- Toothed-belt pulley for two wrist drives in a robot's forearm. The same part should serve the motor and the driven end of both.
- Belts: HTD 5M, 9 mm wide, ratio 1:1. One is 375 mm long with shafts 137.5 mm apart, the other 525 mm with 212.5 mm.
- All shafts: 8 mm, with a flat 3.5 mm from the axis.
- Datum: the shaft tips, which are level with each other. The belt runs from 0.3 to 9.3 mm behind them.
- Driven end: a fixed cap lies 12 mm behind the tip. With the shorter belt it has a bearing nose, 19 mm across, which ends 9 mm behind the tip; with the longer belt it has none.
- Motor end: a plate lies 13 mm behind the tip.
- A cover lies 3.8 mm beyond the tips.
- Peak 0.46 N m, up to 5,300 rpm.
- 1,600 a year.

The belt lengths settle the tooth count: (375 − 2 × 137.5)/5 = 20, and the longer belt gives the same. That makes the toothed part 30.7 mm across.

Space along the shaft is short, so the pulley is only 11 mm long and has a single 35 mm flange, 1.5 mm thick. On the driven shaft the flange faces inward, on the motor it faces outward. The belt then runs between the two with 0.5 mm of play, and the belt slips on before the motor pulley does.

A recess in the flange side, 21 mm wide and 2.6 mm deep, takes the bearing nose with 0.6 mm to spare at its end.

An M4 set screw bears on the shaft's flat. It enters through a tooth groove and sits below the groove's floor, clear of the belt. The peak of 0.46 N m pulls the belt with only 29 N, so 6061 is strong enough. It is turned, the grooves are milled, and anodising hardens the teeth against wear.

The model, in build123d:

```python
"""Pulley, as it sits on the driven shaft: z runs outward, and the shaft's tip is at z = 14. On the motor it is turned over, and the tip is at z = 4.5."""

import math
from collections import namedtuple
from build123d import *

LEAD_IN = 0.6
PITCH = {3: 0.5, 4: 0.7, 5: 0.8, 6: 1, 8: 1.25, 10: 1.5, 12: 1.75, 16: 2, 20: 1.5}  # M20 is a cable gland's fine thread
SMALL_SHAFT = 8
PULLEY_TEETH = 20
PULLEY_OD = 30.7
PULLEY_Y = 50
PULLEY_LENGTH = 14
PULLEY_FLANGE = 4.5
PULLEY_SCREW = 9
BEND_SEAL = (8, 12, 3)
WAYS = {"+X": (1, 0, 0), "-X": (-1, 0, 0), "+Y": (0, 1, 0), "-Y": (0, -1, 0), "+Z": (0, 0, 1), "-Z": (0, 0, -1)}
ON_FLOOR = (Align.CENTER, Align.CENTER, Align.MIN)


def facing(way, origin=(0, 0, 0)):
    """The plane through origin that looks along way."""
    return Plane(origin, x_dir=(0, 1, 0) if way[1] == "X" else (1, 0, 0), z_dir=WAYS[way])


def polar(r, angle):
    return r * math.cos(math.radians(angle)), r * math.sin(math.radians(angle))


def outline(plane, points, radius=0):
    """A polygon on a plane; a third number rounds that corner, else radius does."""
    with BuildSketch(plane) as sketch:
        Polygon(*[p[:2] for p in points], align=None)
        for p in points:
            if r := (p[2] if len(p) > 2 else radius):
                fillet(sketch.vertices().sort_by_distance(p[:2])[0], r)
    return sketch.sketch


def spin(profile, plane=Plane.XY, mode=Mode.ADD):
    """Revolves (radius, height) points about the plane's normal."""
    side = Plane(plane.origin, x_dir=plane.x_dir, z_dir=-plane.y_dir)
    revolve(outline(side, profile), Axis(plane.origin, plane.z_dir), mode=mode)


def pad(plane, points, height, radius=0, taper=0, mode=Mode.ADD):
    """Extrudes a polygon along the plane's normal."""
    face = outline(plane, points, radius).face()
    if face.normal_at().dot(plane.z_dir) < 0:
        face = -face
    extrude(face, height, taper=taper, mode=mode)


def rect(x0, x1, y0, y1):
    return [(x0, y0), (x1, y0), (x1, y1), (x0, y1)]


Cut = namedtuple("Cut", "kind way spots d depth under", defaults=(0,))


def tapped(way, spots, d, depth, drill=0):
    return Cut("tap", way, spots, d, depth, drill or depth + 3 * PITCH[d])


def core_d(cut):
    """The drill that goes before a tap or reamer."""
    return round(cut.d - PITCH[cut.d] + 0.001, 1) if cut.kind == "tap" else cut.d - 0.2


def point_length(d):
    """Of a 140 degree drill."""
    return d / 2 * math.tan(math.radians(20))


def cutter(cut):
    """What a feature takes away at one spot."""
    with BuildPart() as tool:
        if cut.kind == "face" and isinstance(cut.d, tuple):
            w, h, *corner = cut.d
            pad(Plane.XY, rect(-w / 2, w / 2, -h / 2, h / 2), cut.depth, *corner)
        elif cut.kind == "face":
            Cylinder(cut.d / 2, cut.depth, align=ON_FLOOR)
        elif cut.kind == "ring":
            spin(rect(cut.under / 2, cut.d / 2, 0, cut.depth))
        else:
            r, low = cut.d / 2, -cut.depth
            if cut.kind == "seat":
                spin([(0, 0), (r + LEAD_IN, 0), (r, -LEAD_IN), (r, low), (0, low)])
            elif cut.kind == "journal":
                spin([(r - LEAD_IN, 0), (cut.under / 2 + 2, 0), (cut.under / 2 + 2, low), (r, low), (r, -LEAD_IN)])
            elif cut.kind == "groove":
                spin(rect(r - cut.under / 2, r + cut.under / 2, low, 0))
            elif cut.kind in ("pocket", "sink"):
                spin(rect(0, r, low, 0))
            elif cut.kind == "drill":
                spin([(0, 0), (r, 0), (r, low), (0, low - point_length(cut.d))])
            else:
                core = core_d(cut)
                spin([(0, 0), (r, 0), (r, low), (core / 2, low), (core / 2, -cut.under), (0, -cut.under - point_length(core))])
    return tool.part.solid()


def machine(cuts):
    """Takes the features out of the part that is being built."""
    tools = [(cut, cutter(cut)) for cut in cuts.values()]
    for facing_first in (True, False):
        if placed := [tool.moved(facing(cut.way, spot).location) for cut, tool in tools for spot in cut.spots if (cut.kind in ("face", "ring")) == facing_first]:
            add(placed, mode=Mode.SUBTRACT)


Turned = namedtuple("Turned", "start outside inside", defaults=((),))
EDGE, DRILLED = 0.4, 14


def contour(start, steps, inside=False):
    """The (radius, z) points of a stepped outline, with a lead-in on each corner that stands out, except inside at a drilled hole."""
    points, sign = [], -1 if inside else 1
    for k, (d, end) in enumerate(steps):
        r = d / 2
        proud = lambda i: not 0 <= i < len(steps) or (sign * (d - steps[i][0]) > 2 * EDGE and not (inside and d <= DRILLED))
        points += [(r - sign * EDGE, start), (r, start + EDGE)] if proud(k - 1) else [(r, start)]
        points += [(r, end - EDGE), (r - sign * EDGE, end)] if proud(k + 1) else [(r, end)]
        start = end
    return points


def turn(piece):
    bore = contour(piece.start, piece.inside, True) if piece.inside else [(0, piece.start), (0, piece.outside[-1][1])]
    spin(contour(piece.start, piece.outside) + bore[::-1])


WAVE_WASHER = 1
BEND_SEAL_Y = PULLEY_Y + WAVE_WASHER
CAP_NOSE_D, CAP_NOSE_Y = 19, BEND_SEAL_Y + BEND_SEAL[2] + 1
PULLEY = Turned(3, [(35, PULLEY_FLANGE), (PULLEY_OD, PULLEY_LENGTH)], [(CAP_NOSE_D + 2, CAP_NOSE_Y - PULLEY_Y + 0.6), (SMALL_SHAFT, PULLEY_LENGTH)])
PULLEY_CUTS = {"set screw": tapped("+X", [(PULLEY_OD / 2, 0, PULLEY_SCREW)], 4, PULLEY_OD / 2 - 2, PULLEY_OD / 2 - 1)}
GROOVE_R = 1.6
GROOVE_DEPTH = 2.16
GROOVE_FLANK = 6
TIP_R = 0.5


def groove_side():
    """The ends of the tip's round and of the straight flank, on the +y side of a pulley's groove that opens to +x."""
    r = PULLEY_OD / 2
    normal, centre = Vector(polar(1, 90 + GROOVE_FLANK)), Vector(r - GROOVE_DEPTH + GROOVE_R, 0)
    angle = GROOVE_FLANK + math.degrees(math.asin((centre.dot(normal) + GROOVE_R + TIP_R) / (r - TIP_R)))
    return [tuple(p)[:2] for p in (Vector(polar(r, angle)), Vector(polar(r - TIP_R, angle)) - normal * TIP_R, centre + normal * GROOVE_R)]


(tip, flank, root), rim = groove_side(), PULLEY_OD / 2 + 1
with BuildPart() as part:
    turn(PULLEY)
    with BuildSketch(mode=Mode.PRIVATE) as gap:
        with BuildLine():
            Polyline((rim, 0), (rim, tip[1]), tip)
            RadiusArc(tip, flank, TIP_R)
            Line(flank, root)
            TangentArc(root, (PULLEY_OD / 2 - GROOVE_DEPTH, 0), tangent=Vector(root) - Vector(flank))
            mirror(about=Plane.XZ)
        make_face()
    with BuildSketch(Plane.XY.offset(PULLEY_FLANGE)):
        with PolarLocations(0, PULLEY_TEETH):
            add(gap.sketch)
    extrude(amount=PULLEY_LENGTH, mode=Mode.SUBTRACT)
    machine(PULLEY_CUTS)

result = part.part
```
